A battery rail vehicle needs a removable floor that closes its chassis and carries the electrics. Datum: vehicle middle, x across, y along.
- Screws up into M6 threads at (±100, ±328), (±185, −224), (±185, 194) and (±457, ±140)
- Travel gearbox stands on it: M6 at x = 305 and 365, y = 13 and 105; up to 1.7 kN a screw
- A tow eye lies under each end; its M6 screws pass up through the floor at x = −40, 0 and 40, y = ±328
- Battery 245 × 365, 22 kg, centred at y = −136
- Side skirts: inner faces at x = ±523; wheel arches begin beyond y = ±188. The floor should back the skirts.
- Sensors look down at (±493, −125) through 16 mm and at (−330, 120) through 24 mm; charging studs, 16 mm, at (±40, 100)
- M4 threads: servo drives (0 and ±80, 102 and 218), contactor (−330, −124 and −56), precharge unit (−283, −138 and −66), converter (−330, −31 and 71), code reader (−330, 89 and 151), rail sensors (±472 and ±514, −125), charging block (±66, 100)
- M5 threads for the battery's stop at (±40, 63.5)
- A chain crosses at y = 252.6, only 4.3 above the floor at x = 130 and lower beyond
- A sheet guard hangs 6 mm below each end, from y = ±145 outward, and keeps fingers off the chains; its M5 spacers are pressed into 7.1 mm holes at (±75, ±305) and (±400, ±155)
- Servo drives above it need air; fingers must stay out
- No screw head may stand out below
- 200 a year

Everything on this floor is a hole or an outline, so it is one flat piece of 6 mm S355, laser-cut, then countersunk and tapped from below. Six millimetres sinks an M6 head fully and leaves 2.6 mm of straight wall under it for the gearbox's pull. It also gives the M4 threads of the electrics six millimetres of depth.

The outline steps out from 260 mm wide at the ends to 1,044 in the middle. Those wings run to y = ±165 and end 1 mm short of the skirts, so a knocked skirt finds support.

At eight screws, those at y = ±328, −224 and 194, the outline runs 2 mm past the outer faces of the walls above, to y = ±336, −232 and 202. Flush with the walls, the edge would lie 6 mm from these screws, and their countersinks, 13.4 mm across, would break 0.7 mm through it. At 8 mm they leave 1.3 mm of steel.

Three windows of 170 × 80 lie under the battery, which still rests on 37.5 mm along each side; they save about 1.9 kg. Air comes in through 24 slots, 8 mm wide, too narrow for a finger. A notch 30 mm wide runs in from the edge to x = 30 and gives the chain room to sag. The guard below it keeps fingers out.

CAD program (build123d, mm):

```python
"""Floor."""

import math
from collections import namedtuple
from build123d import *

WIDTH = 1050
SHELL_T = 2
TOOTH_W = 7.2
WHEEL_W = 40
LANE_FACE = 513
FLANGE_TO = 50
WALL_T, BAY_T, FLOOR_T = 12, 6, 6
SIDE_X = LANE_FACE - FLANGE_TO - WALL_T
END_Y, WEB_Y, BAY_X = 322, 188, 124  # inner faces of end walls, rear webs and bay walls
FRONT_WEB_Y = 218  # leaves room to draw the travel motor off its gearbox
WEB_YS = {-1: -FRONT_WEB_Y - WALL_T / 2, 1: WEB_Y + WALL_T / 2}  # their middles
FLOOR_WINDOW, FLOOR_WINDOW_YS = (170, 80), (-240, -130, -20)  # under the battery
VENT, VENTS_AT, VENT_PITCH, VENT_COUNT = (8, 120), (205, 75), 20, 6  # too narrow for a finger
FLOOR_WING, WING_GAP = 165, 1  # the wings back the side skirts
FLOOR_RIM = 2  # past the walls' outer faces, so that the countersinks don't break through the edge
GUARD_SCREWS = [(75, 305), (400, 155)]
SPACER_D = 7.1
END_FLOOR_XS, WEB_FLOOR_X, SIDE_FLOOR_YS = (-100, 100), 185, (-140, 140)
CHAIN_NOTCH = (100, 30)  # in the floor, under the timing chain's lower run
TOW_SCREW_XS = (-40, 0, 40)
TIMING_Y = 249
CROSS_Y = 75
GEARBOX_X = 335
GEARBOX_SCREWS = [(a * 30, y) for a in (-1, 1) for y in (-62, 30)]
BATTERY, BATTERY_Y = (245, 365, 144), -136
ANGLE_SCREW = (40, 17)
DRIVE, DRIVE_XS, DRIVE_Y = (104, 50, 104, 116), (-80, 0, 80), 160
CONTACTOR, CONTACTOR_AT = (56, 50, 59, 68), (-330, -90)
CONVERTER, CONVERTER_AT = (90, 56, 34, 102), (-330, 20)
PRECHARGE, PRECHARGE_AT = (60, 36, 24, 72), (-283, -102)
PHOTOCELL, LENS_HOLE = (30, 20, 20, 42), 16
RAIL_SENSORS = [(s * (LANE_FACE - WHEEL_W / 2), -125) for s in (-1, 1)]  # over the lane rails
READER, READER_AT, READER_HOLE = (50, 40, 30, 62), (-330, 120), 24  # reads the code at each crossing and pallet place
CHARGER, CHARGER_Y, CHARGER_STUDS = (148, 40, 8, 132), 100, [(-40, 0), (40, 0)]
THREAD_PITCH = {3: 0.5, 4: 0.7, 5: 0.8, 6: 1, 8: 1.25, 10: 1.5, 14: 2}
CLEARANCE = {3: 3.4, 4: 4.5, 5: 5.5, 6: 6.6, 8: 9, 10: 11}
LEAD_IN = 0.5
SIDES = (-1, 1)
UP, DOWN = (0, 0, 1), (0, 0, -1)
CUT = Mode.SUBTRACT


def polar(radius, angle):
    return Vector(radius * math.cos(math.radians(angle)), radius * math.sin(math.radians(angle)))


def circle_of(pcd, count, start=0, centre=(0, 0)):
    return [tuple(Vector(centre) + polar(pcd / 2, start + k * 360 / count))[:2] for k in range(count)]


def half_section(points):
    """The closed outline (radius, z) of a round piece."""
    with BuildSketch(Plane.XZ) as section:
        with BuildLine():
            Polyline(*points, close=True)
        make_face()
    return section.sketch


Holes = namedtuple("Holes", "kind d points depth way", defaults=[DOWN])


def drill_depth(holes):
    """A blind thread is drilled three pitches deeper."""
    return holes.depth + 3 * THREAD_PITCH[holes.d]


def hole_shapes(*sets):
    shapes = []
    for holes in sets:
        r, deep = holes.d / 2, holes.depth
        wall = [(r, 0), (r, -deep)]
        if holes.kind == "blind tap":
            core = r - THREAD_PITCH[holes.d] / 2
            wall += [(core, -deep), (core, -drill_depth(holes))]
        elif holes.kind == "sunk":
            head, r = 1.12 * holes.d, CLEARANCE[holes.d] / 2
            wall = [(head, 0), (r, r - head), (r, -deep)]
        elif holes.kind == "bore":
            wall = [(r + LEAD_IN, 0), (r, -LEAD_IN), (r, -deep)]
        with BuildPart(mode=Mode.PRIVATE) as shape:
            revolve(half_section([(0, 0), *wall, (0, wall[-1][1])]), Axis.Z)
        shapes += [Plane(point, z_dir=-Vector(holes.way)) * shape.part for point in holes.points]
    return shapes


def screws_of(unit, at=(0, 0), upright=False):
    """The two screws in the foot of a bought unit."""
    return circle_of(unit[3], 2, 90 * upright, at)


def mirrored(points):
    return [(s * x, y) for s in SIDES for x, y in points]


def floor_outline():
    with BuildSketch() as outline:
        Rectangle(2 * (BAY_X + BAY_T), 2 * (END_Y + WALL_T + FLOOR_RIM))
        with Locations((0, (WEB_Y - FRONT_WEB_Y) / 2)):
            Rectangle(2 * (WEB_FLOOR_X + 25), FRONT_WEB_Y + WEB_Y + 2 * (WALL_T + FLOOR_RIM))
        Rectangle(WIDTH - 2 * (SHELL_T + WING_GAP), 2 * FLOOR_WING)
        fillet(outline.vertices(), 5)
        with Locations(*[(0, y) for y in FLOOR_WINDOW_YS]):
            RectangleRounded(*FLOOR_WINDOW, 15, mode=CUT)
        with GridLocations(2 * VENTS_AT[0], 2 * VENTS_AT[1], 2, 2), GridLocations(VENT_PITCH, 0, VENT_COUNT, 1):
            SlotOverall(VENT[1], VENT[0], rotation=90, mode=CUT)
        with Locations(*RAIL_SENSORS, *[(x, CHARGER_Y) for x, _ in CHARGER_STUDS]):
            Circle(LENS_HOLE / 2, mode=CUT)
        with Locations(READER_AT):
            Circle(READER_HOLE / 2, mode=CUT)
        with Locations((BAY_X + BAY_T, TIMING_Y + TOOTH_W / 2)):
            RectangleRounded(2 * CHAIN_NOTCH[0], CHAIN_NOTCH[1], 5, mode=CUT)
    return outline.sketch


ANGLE_Y = BATTERY_Y + BATTERY[1] / 2
FLOOR_SCREWS = ([(x, e * (END_Y + WALL_T / 2)) for e in SIDES for x in END_FLOOR_XS]
                + mirrored([(WEB_FLOOR_X, y) for y in WEB_YS.values()])
                + mirrored([(SIDE_X + WALL_T / 2, y) for y in SIDE_FLOOR_YS]))
GUARD_SPACERS = [(e * x, e * y) for e in SIDES for x, y in mirrored(GUARD_SCREWS)]
GEARBOX_FEET = [(GEARBOX_X + x, CROSS_Y + y) for x, y in GEARBOX_SCREWS]
FLOOR_UNITS = [*[(DRIVE, (x, DRIVE_Y)) for x in DRIVE_XS], (CONTACTOR, CONTACTOR_AT), (PRECHARGE, PRECHARGE_AT), (CONVERTER, CONVERTER_AT),
               (READER, READER_AT)]
FLOOR_HOLES = [
    Holes("sunk", 6, [(x, y, 0) for x, y in FLOOR_SCREWS + GEARBOX_FEET], FLOOR_T, UP),
    Holes("tap", 4, [(x, y, 0) for unit, at in FLOOR_UNITS for x, y in screws_of(unit, at, True)]
          + [(x, y, 0) for at in RAIL_SENSORS for x, y in screws_of(PHOTOCELL, at)]
          + [(x, y, 0) for x, y in screws_of(CHARGER, (0, CHARGER_Y))], FLOOR_T, UP),
    Holes("tap", 5, [(s * ANGLE_SCREW[0], ANGLE_Y + ANGLE_SCREW[1], 0) for s in SIDES], FLOOR_T, UP),
    Holes("drill", SPACER_D, [(x, y, 0) for x, y in GUARD_SPACERS], FLOOR_T, UP),
    Holes("drill", CLEARANCE[6], [(x, e * (END_Y + WALL_T / 2), 0) for e in SIDES for x in TOW_SCREW_XS], FLOOR_T, UP),
]

with BuildPart() as floor:
    extrude(floor_outline(), FLOOR_T)
    add(hole_shapes(*FLOOR_HOLES), mode=CUT)

result = floor.part
```
